A driverless vehicle needs a cover for its front end that carries the controls.

Datum: vehicle's middle at the floor; x forward, y right, z up.

- Side panels end at x 525; their shoulder is at y ±421, z 329.
- Stay above z 181, below a deck at z 349, and within 900 mm of the middle.
- Leave x < 570, |y| < 370 open for the deck.
- Rail top at z 337.1, M4 nuts at (584, ±260) and (545, ±384).
- On top: 60 mm stop-button cups at (670, ±220), a 104 x 176 mm screen at (670, 0), a 22 mm button at (712, 130).
- In front: a 70 x 72 mm fitting at z 262; 20 mm screw cups at y ±270, z 212; a 22 mm button at y 70, z 228; a 22 mm socket at y -100, z 240, with two M3 screws on a 41 mm circle.
- Posts take blows on the stop buttons.
- 120 a year; the rear needs 120 of the same outline with other openings. No hardened moulds.

A bowed shell at 240 a year for both ends suits vacuum forming: one simple tool shapes both covers, and the router cuts each one's own openings. The material is ABS, painted, with a finished wall of 3 mm on average. Forming stretches the sheet: 0.17 m² of plan becomes 0.34 m² of top and walls, which halves the thickness. The sheet is therefore 6 mm, and a front and a rear cover are formed back to back, since a wall across the open end would thin it further. Corners still come out thinner than the average.

Forming sets the shape. The upright walls lean 1.1° so that the shell leaves the tool, which widens the foot by 2.8 mm a side. The shoulder is rounded to R6. In plan the front is bowed at R780 with R100 corners, and so reaches about 775 mm from the middle, well inside 900. The top rises by 3.8° from the shoulder to the rail.

The sheet itself carries little: four M4 screws hold it to the rail, the two screw cups hold its face, and posts take the blows on the stop buttons. The buttons' holes are 22.5 mm. Small holes are drilled in a jig, because a formed shell varies too much to drill from its edge.

CAD program (CadQuery, mm):

```python
"""Front cover. The front lies toward -x here, so the brief's x changes sign; y and z are as in the brief."""

from math import asin, atan2, cos, pi, radians, sin, sqrt, tan
import cadquery as cq

PANEL_T = 1.9
CLEAR = {3: 3.4, 4: 4.5, 5: 5.5, 6: 6.6, 8: 9, 10: 11, 12: 13}
DECK_L = 1200
DECK_W = 800
DECK_R = 50
FLANK, APEX, BOW_R, CORNER_R = 421, 772, 780, 100
BODY_Z, SHOULDER_Z, TOP_Z, EDGE_R = 181, 329, 339, 6
MOUTH_X, MOUTH_Y, MOUTH_R = 570, 370, 12  # the opening under the deck
END_SEAM = 526
SEAM = 2
SHELL = 3
DRAFT = 1.1  # upright walls lean for the forming tool
TOP_SCREW_Y = 384
END_TOP_X = 584
END_TOP_Y = 260
CORNER_TOP_X = 545
STOP_X = -670
STOP_Y = 220
STOP_Z = 323
WELL_D = 60
STOP_HOLE = 22.5
SCREEN_X = -670
SCREEN_L = 104
SCREEN_W = 176
SCREEN_R = 4
PAUSE_X = -712
PAUSE_Y = 130
GRILLE_Z = 262
GRILLE_W = 70
GRILLE_H = 72
GRILLE_R = 12
START_Y = 70
START_Z = 228
PORT_Y = -100
PORT_Z = 240
CUP_Y = 270
CUP_Z = 212
CUP_D = 20
PORT_PCD = 41
PORT_TURN = 55
RAIL_TOP = TOP_Z - PANEL_T
SIDES = (-1, 1)


def ring(d, count, start=0):
    return [(d / 2 * cos(radians(start + 360 * k / count)), d / 2 * sin(radians(start + 360 * k / count))) for k in range(count)]


def lean(height):
    return height * tan(radians(DRAFT))


def bow_points(offset=0, apex=APEX, flank=FLANK, bow=BOW_R, corner=CORNER_R):
    """The +y half of a bowed front: where the flank ends, the corner's middle, where the bow begins, and the apex."""
    bow_x, corner_y = bow - apex, flank - corner
    corner_x = bow_x - sqrt((bow - corner) ** 2 - corner_y ** 2)
    turn = atan2(corner_y, corner_x - bow_x)
    on_corner = [(corner_x + (corner + offset) * cos(a), corner_y + (corner + offset) * sin(a)) for a in (pi / 2, (pi / 2 + turn) / 2, turn)]
    return [*on_corner, (-apex - offset, 0)]


def bow(offset, z, tail, **sizes):
    """The plan of a bowed front at height z, closed at x = -tail."""
    a, b, c, d = bow_points(offset, **sizes)
    near_a, near_b, near_c = [(x, -y) for x, y in (a, b, c)]
    return (
        cq.Workplane("XY", origin=(0, 0, z))
        .moveTo(-tail, a[1])
        .lineTo(*a)
        .threePointArc(b, c)
        .threePointArc(d, near_c)
        .threePointArc(near_b, near_a)
        .lineTo(-tail, -a[1])
        .close()
        .val()
    )


def ruled_loft(sections):
    return cq.Workplane(obj=cq.Solid.makeLoft(sections, True)).clean()


def on_bow(y, z):
    """The place on the front cover's face at y and z, with its z pointing out and its y upward."""
    turn, r = asin(y / BOW_R), BOW_R + lean(SHOULDER_Z - z)
    return cq.Plane(
        origin=(BOW_R - APEX - r * cos(turn), r * sin(turn), z),
        xDir=(-sin(turn), -cos(turn), 0),
        normal=(-cos(turn), sin(turn), lean(1)),
    )


CROWN = dict(apex=DECK_L / 2 + 6, flank=DECK_W / 2, bow=9000, corner=DECK_R)
CROWN_Z = RAIL_TOP + SHELL


def hood():
    """The solid form of an end cover."""
    tail = END_SEAM + SEAM / 2
    return (
        ruled_loft([bow(lean(SHOULDER_Z - BODY_Z), BODY_Z, tail), bow(0, SHOULDER_Z, tail), bow(0, CROWN_Z, tail, **CROWN)])
        .edges()
        .filter(lambda e: e.Center().x < -tail - 1 and all(abs(v.Z - SHOULDER_Z) < 0.01 for v in e.Vertices()))
        .fillet(EDGE_R)
    )


def hood_room():
    """The room inside it."""
    foot, tail, eaves = BODY_Z - 20, END_SEAM - 20, SHOULDER_Z - SHELL
    walls = ruled_loft([bow(lean(SHOULDER_Z - z) - SHELL, z, tail) for z in (foot, CROWN_Z)])
    return (
        ruled_loft([bow(10, foot - 1, tail - 5), bow(-0.4, eaves, tail - 5), bow(-0.4, CROWN_Z - SHELL, tail - 5, **CROWN)])
        .intersect(walls)
        .edges()
        .filter(lambda e: e.Center().x < -tail - 1 and all(eaves < v.Z < SHOULDER_Z for v in e.Vertices()))
        .fillet(EDGE_R - SHELL)
    )


def on_ledge(x, y):
    """The place on an end cover's sloping top, with its z pointing out."""
    form = hood().val()
    upright = cq.Edge.makeLine(cq.Vector(x, y, 0), cq.Vector(x, y, TOP_Z + 50))
    point = max(upright.intersect(form).Vertices(), key=lambda v: v.Z).Center()
    top = form.facesIntersectedByLine((x, y, TOP_Z + 50), (0, 0, -1))[0]
    return cq.Plane(origin=point, normal=top.normalAt(point))


END_TOP_SCREWS = [(-x, s * y) for x, y in ((END_TOP_X, END_TOP_Y), (CORNER_TOP_X, TOP_SCREW_Y)) for s in SIDES]
CUPS = [on_bow(s * CUP_Y, CUP_Z) for s in SIDES]
START_AT = on_bow(START_Y, START_Z)
PORT_AT = on_bow(PORT_Y, PORT_Z)
PAUSE_AT = on_ledge(PAUSE_X, PAUSE_Y)
PORT_HOLES = ring(PORT_PCD, 2, PORT_TURN)


def drill(plane, d, points=((0, 0),)):
    return cq.Workplane(plane).pushPoints(list(points)).circle(d / 2).extrude(10, both=True)


def cover_shell():
    """What the front and the rear cover share."""
    top = cq.Workplane("XY", origin=(0, 0, STOP_Z))
    mouth = top.rect(2 * MOUTH_X, 2 * MOUTH_Y).extrude(30).edges("|Z").fillet(MOUTH_R)
    wells = top.pushPoints([(STOP_X, s * STOP_Y) for s in SIDES]).circle(WELL_D / 2).extrude(30)
    screws = top.pushPoints(END_TOP_SCREWS).circle(CLEAR[4] / 2).extrude(30)
    grille = (
        cq.Workplane("YZ", origin=(-APEX - 10, 0, GRILLE_Z))
        .rect(GRILLE_W, GRILLE_H)
        .extrude(20)
        .edges("|X")
        .fillet(GRILLE_R)
    )
    cover = hood().cut(hood_room()).cut(mouth).cut(wells).cut(screws).cut(grille)
    for cup in CUPS:
        cover = cover.cut(drill(cup, CUP_D))
    for button in (START_AT, PORT_AT):
        cover = cover.cut(drill(button, STOP_HOLE))
    return cover.cut(drill(PORT_AT, CLEAR[3], PORT_HOLES))


def make_front_cover():
    screen = (
        cq.Workplane("XY", origin=(SCREEN_X, 0, STOP_Z))
        .rect(SCREEN_L, SCREEN_W)
        .extrude(30)
        .edges("|Z")
        .fillet(SCREEN_R)
    )
    return cover_shell().cut(screen).cut(drill(PAUSE_AT, STOP_HOLE))


result = make_front_cover()
```
